- Carries one end of a level cross rod on a landing leg of a parcel drone. The rods hold the parcel or a small equipment box.
- Leg: tube, 18 mm outside, leaning 20° from upright, with a horizontal 3 mm cross hole at the rod's height.
- Rod: 10 mm outside. Its axis meets the leg's axis at 70° to the upper part of the leg. It ends about 13 mm from the leg's axis and has a horizontal 3 mm hole 26 mm from it, parallel to the leg's hole.
- Tray of the parcel's holder: hangs on its rods between the clamps, with its side 38.2 mm from the leg's axis. The clamps keep it from sliding along the rods, and must not reach further.
- Load: 40 N down at the rod, which is a quarter of the parcel and its holder at 3 g.
- It must not slide or turn on the leg, and the rod must come out for service.
- Rain and vibration; 600 a year.

Two round seats at 70° with a slit between ears would take several set-ups to mill. In PA12 powder it is one print.

The collar is 24 mm long with a 3 mm wall and an 18 mm bore. A 1.5 mm slit and an M3 screw close it on the leg. Friction alone could creep under vibration, so a 3 mm spring pin through the leg's hole fixes height and direction.

The rod's socket is 15 mm outside, reaches 38 mm from the leg's axis and stops the rod at 13 mm. That gives it 25 mm of support. Taking 40 N at the mouth, it bends by 40 x 26 = 1,040 N mm where it leaves the collar, only about 4 MPa.

A second spring pin holds the rod. Its hole is horizontal, on the neutral axis of that bending. The rod is not glued, so it comes out once the pins are driven out and one leg is drawn from its clamp.

The model, in CadQuery:

```python
"""Leg clamp."""

import math
import cadquery as cq

CLEAR = {3: 3.4, 4: 4.5, 6: 6.6}  # clearance holes
LEAD_IN = 0.5
PRINT_PLAY = 0.2
GEAR_PIN = 3
LEG_LEAN = 20
LEG_D = 18
SLIT = 1.5
CLAMP_L, CLAMP_REACH, CLAMP_STOP, EAR_W = 24, 38, 13, 10
ROD_PIN = 26  # the rod's pin: its distance from the leg's axis
ROD_D = 10

ROD_DIR = cq.Vector(0, -math.cos(math.radians(LEG_LEAN)), math.sin(math.radians(LEG_LEAN)))
ROD_PIN_PLACE = ROD_DIR * ROD_PIN  # on a leg clamp


def pinch_collar(d, length):
    """A slit collar along Z for a tube of diameter d, with ears at +Y for an M3 screw."""
    ears = cq.Workplane("YZ").center(d / 2 + 4, 0).slot2D(6 + 9, 9).extrude(EAR_W / 2, both=True)
    slit = cq.Workplane("XY").box(SLIT, 2 * d, length).translate((0, d, 0))
    screw = cq.Workplane("YZ").center(d / 2 + 7, 0).circle(CLEAR[3] / 2).extrude(EAR_W, both=True)
    return (
        cq.Workplane("XY")
        .circle(d / 2 + 3)
        .extrude(length / 2, both=True)
        .union(ears)
        .cut(slit)
        .cut(screw)
    )


def collar_bore(d, length):
    r, z = d / 2, length / 2
    return (
        cq.Workplane("XZ")
        .polyline([
            (0, -z - 9), (r + LEAD_IN, -z - 9), (r + LEAD_IN, -z), (r, LEAD_IN - z),
            (r, z - LEAD_IN), (r + LEAD_IN, z), (r + LEAD_IN, z + 9), (0, z + 9),
        ])
        .close()
        .revolve(360, (0, 0, 0), (0, 1, 0))
    )


def make_leg_clamp():
    """Z runs up the leg; the level socket takes a cross rod."""
    bore = ROD_D + PRINT_PLAY
    mouth = cq.Workplane(cq.Plane(origin=ROD_DIR * CLAMP_REACH, xDir=(1, 0, 0), normal=ROD_DIR))
    socket = mouth.circle(ROD_D / 2 + 2.5).extrude(-CLAMP_REACH)
    pins = (
        cq.Workplane("YZ")
        .pushPoints([(0, 0), (ROD_PIN_PLACE.y, ROD_PIN_PLACE.z)])
        .circle(GEAR_PIN / 2)
        .extrude(CLAMP_L, both=True)
    )
    return (
        pinch_collar(LEG_D, CLAMP_L)
        .union(socket)
        .copyWorkplane(mouth)
        .pushPoints([(0, 0)])
        .cskHole(bore, bore + 2 * LEAD_IN, 90, depth=CLAMP_REACH - CLAMP_STOP)
        .cut(collar_bore(LEG_D, CLAMP_L))
        .cut(pins)
    )


result = make_leg_clamp()
```
